- The column carries a robot's steered wheel and turns endlessly; a drive shaft runs down inside it. Heights are above the floor, on the steering axis.
- Below: swivel housing with its top face at 165, a 36 mm bore down to 142, and M6 threads at x ±31, y ±12.
- Wheel: 180 mm across, its inner side at y = 34.
- Steering bearings: 40 x 68 x 15 from 196 to 211; 35 x 62 x 14 from 239 to 253.
- Shaft bearings inside: 12 x 28 x 8 from 144; 12 x 21 x 5 up to 255. The shaft is 14 mm between them.
- Steering gear on top at 255: six M4 on a 28 mm circle, and a 4 mm dowel at 30°.
- An 8 mm inductive switch at height 225, on −x, must find zero.
- Loads: 870 N upward, 49 mm off the axis; 520 N sideways at the floor; 50 N m steering.
- 16 a year.

Apart from the screws, the dowel and the switch's mark, every interface is round and shares one axis, so I turn the column from C45 and grind the bearing seats.

The worst bending sits under the lower bearing: 520 × 0.196 + 870 × 0.049 = 145 N m. A 40 mm journal with an 18 mm bore takes that at 24 MPa. The bore leaves 2 mm round the shaft.

A 46 mm neck makes the shoulder that pushes the wheel's load into the lower bearing. The step from 40 to 35 mm seats the upper one.

The flange is 80 mm across and 8 mm thick, for four countersunk M6 screws. Left round, it would reach y = 40 and hit the wheel, so it is milled flat at 26. The opposite side matches.

A 36 mm spigot centres the column in the swivel. A blind hole, 10 mm across and 4 deep, is the mark the switch sees.

The part in CadQuery (millimetres):

```python
"""Steering column."""

import cadquery as cq

LEAD_IN = 0.4
SLIP = 0.04  # comes off a turned spigot that is pushed in by hand
TIGHT = 0.01  # goes onto a bearing's ground journal (k5), or comes off its bored seat (N7)
CLEARANCE = {2: 2.4, 3: 3.4, 4: 4.5, 5: 5.5, 6: 6.6, 8: 9}
SUNK_HEAD = 2.24  # ISO 10642, times the thread
BEARINGS = {6001: (12, 28, 8), 6004: (20, 42, 12), 6007: (35, 62, 14), 6008: (40, 68, 15), 6700: (10, 15, 4), 6702: (15, 21, 4), 6704: (20, 27, 4), 6801: (12, 21, 5), 6805: (25, 37, 7)}
DOWEL_L = {3: 10, 4: 12, 5: 14, 6: 24}  # ISO 2338: half of it is pressed into one piece
SWIVEL_TOP = 165
SWIVEL_FACE = 26
COLUMN_FOOT, COLUMN_SPIGOT, COLUMN_NECK, COLUMN_FLANGE_D, COLUMN_FLANGE_T = 144, 36, 46, 80, 8
COLUMN_SCREWS = [(x, y) for x in (-31, 31) for y in (-12, 12)]
UPPER_BEARING_Z, COLUMN_TOP, COLUMN_BORE, STEER_GEAR_PCD = 239, 255, 18, 28
HOUSING_Z = 196
HOME_Z = 225

flange_top, lower, upper = SWIVEL_TOP + COLUMN_FLANGE_T, BEARINGS[6001], BEARINGS[6801]
wide, narrow = (BEARINGS[number][0] + TIGHT for number in (6008, 6007))
spigot, lower_seat, upper_seat = COLUMN_SPIGOT - SLIP, lower[1] - TIGHT, upper[1] - TIGHT
lower_seat_z, upper_seat_z = COLUMN_FOOT + lower[2], COLUMN_TOP - upper[2]

# The turned piece, from diameters and heights
profile = [
    (lower_seat, COLUMN_FOOT),
    (spigot, COLUMN_FOOT),
    (spigot, SWIVEL_TOP),
    (COLUMN_FLANGE_D, SWIVEL_TOP),
    (COLUMN_FLANGE_D, flange_top),
    (COLUMN_NECK, flange_top),
    (COLUMN_NECK, HOUSING_Z),
    (wide, HOUSING_Z),
    (wide, UPPER_BEARING_Z),
    (narrow, UPPER_BEARING_Z),
    (narrow, COLUMN_TOP),
    (upper_seat, COLUMN_TOP),
    (upper_seat, upper_seat_z),
    (COLUMN_BORE, upper_seat_z),
    (COLUMN_BORE, lower_seat_z),
    (lower_seat, lower_seat_z),
]
inner_corners = [
    (spigot, SWIVEL_TOP),
    (COLUMN_NECK, flange_top),
    (wide, HOUSING_Z),
    (narrow, UPPER_BEARING_Z),
    (upper_seat, upper_seat_z),
    (lower_seat, lower_seat_z),
]


def is_outer_corner(edge):
    d, z = 2 * edge.radius(), edge.Center().z
    return not any(abs(d - cd) < 0.001 and abs(z - cz) < 0.001 for cd, cz in inner_corners)


column = (
    cq.Workplane("XZ")
    .polyline([(d / 2, z) for d, z in profile])
    .close()
    .revolve(360, (0, 0, 0), (0, 1, 0))
    .edges("%CIRCLE")
    .filter(is_outer_corner)
    .chamfer(LEAD_IN)
)

# Flats on the flange
column = (
    column.copyWorkplane(cq.Workplane("XY", origin=(0, 0, SWIVEL_TOP)))
    .pushPoints([(0, SWIVEL_FACE + 10), (0, -SWIVEL_FACE - 10)])
    .rect(COLUMN_FLANGE_D, 20)
    .cutBlind(COLUMN_FLANGE_T)
)

# Countersunk flange screws
column = (
    column.copyWorkplane(cq.Workplane("XY", origin=(0, 0, flange_top)))
    .pushPoints(COLUMN_SCREWS)
    .cskHole(CLEARANCE[6], SUNK_HEAD * 6, 90, depth=COLUMN_FLANGE_T)
)

# Steering gear screws and dowel. Tapped holes are drawn at their major diameter.
top = cq.Workplane("XY", origin=(0, 0, COLUMN_TOP))
column = column.copyWorkplane(top).polarArray(STEER_GEAR_PCD / 2, 0, 360, 6).hole(4, 13)
column = column.copyWorkplane(top).polarArray(STEER_GEAR_PCD / 2, 30, 360, 1).hole(4, DOWEL_L[4] / 2 + 2)

# the mark that the home switch finds
column = column.copyWorkplane(cq.Workplane("ZY", origin=(-wide / 2, 0, HOME_Z))).hole(10, 4)

result = column
```
